A delivery robot's drive wheel sits on a rocker whose swing must be limited both ways. This post carries the rubber stops and also ties two chassis plates together. Heights count from the lower plate's top.

- The plates are 139 mm apart. An M6 screw comes through each into the post.
- The rocker's nose lies between 19 and 31 mm up and has a 17 mm hole round the post.
- The nose swings about a pivot 115 mm away and 22 mm up, 6.5° upwards and 4° downwards, and must never touch the post.
- Rubber rings, 24 mm outside with an 11.4 mm bore, must grip the post: one on the lower plate, one from 45.5 to 50.5 mm.
- A 24 x 13 x 2.5 mm washer lies on the upper ring and must be backed against 600 N upwards.
- It sits close to wet floors. 50 a year.

The post needs two diameters: thin where the nose swings, thick where the upper stop pushes.

At full upward swing the far wall of the nose's hole moves in and tilts. A 12 mm post keeps 0.7 mm clear there, while a 16 mm one would be struck. The 11.4 mm rings also stretch over 12 mm and grip.

At 53 mm up, just above the washer, the post steps to 16 mm. That leaves a ring 1.5 mm wide to back the washer: 68 mm², so 600 N presses with 9 MPa. The thick part runs on to the upper plate.

It is turned from stainless 303 bar, which cuts freely and needs no coating that the rings or wet cleaning could spoil. The thin length is turned against the tailstock. Both ends have M6 threads 16 mm deep and a 0.5 mm chamfer.

The model, in build123d:

```python
"""Guide post. Its thin end passes the carrier's nose with room all round, and carries both rubber stops; the shoulder backs the upper one."""

from build123d import *

FLOOR_Z = 33
FLOOR_T = 5  # thickness of the lower plate
FLOOR_TOP = FLOOR_Z + FLOOR_T
SCANNER_Z = 177
POST_THREAD = 16  # M6 in each end
LOWER_POST_L = SCANNER_Z - FLOOR_TOP
GUIDE_D = 12
GUIDE_HEAD_D = 16
BUMP_T = 5
BUMP_Z, BUMP_WASHER_T = 83.5, 2.5  # at full bump the tyre stays 4 mm under the scanner plate
GUIDE_L = BUMP_Z + BUMP_T + BUMP_WASHER_T - FLOOR_TOP
TAP_DRILL = {3: 2.5, 4: 3.3, 5: 4.2, 6: 5, 12: 10.5, 16: 14.5}
CHIP_ROOM = 4  # drilled past a blind thread
LEAD_IN = 0.5
DOWN = (0, 0, -1)
STANDING = (Align.CENTER, Align.CENTER, Align.MIN)
HANGING = (Align.CENTER, Align.CENTER, Align.MAX)


def facing(point, way, along=None):
    """A place whose z axis points that way."""
    return Plane(origin=point, x_dir=along, z_dir=way).location


def blind_threads(places, size, depth):
    """Tapped holes in the open part, each down the z axis of its place."""
    with Locations(*places):
        Cylinder(size / 2, depth, align=HANGING, mode=Mode.SUBTRACT)
        Cylinder(TAP_DRILL[size] / 2, depth + CHIP_ROOM, align=HANGING, mode=Mode.SUBTRACT)


with BuildPart() as bar:
    Cylinder(GUIDE_D / 2, GUIDE_L, align=STANDING)
    with Locations((0, 0, GUIDE_L)):
        Cylinder(GUIDE_HEAD_D / 2, LOWER_POST_L - GUIDE_L, align=STANDING)
    ends = bar.edges().filter_by(GeomType.CIRCLE).sort_by(Axis.Z)
    chamfer([ends[0], ends[-1]], LEAD_IN)
    blind_threads([facing((0, 0, 0), DOWN), Location((0, 0, LOWER_POST_L))], 6, POST_THREAD)

result = bar.part
```
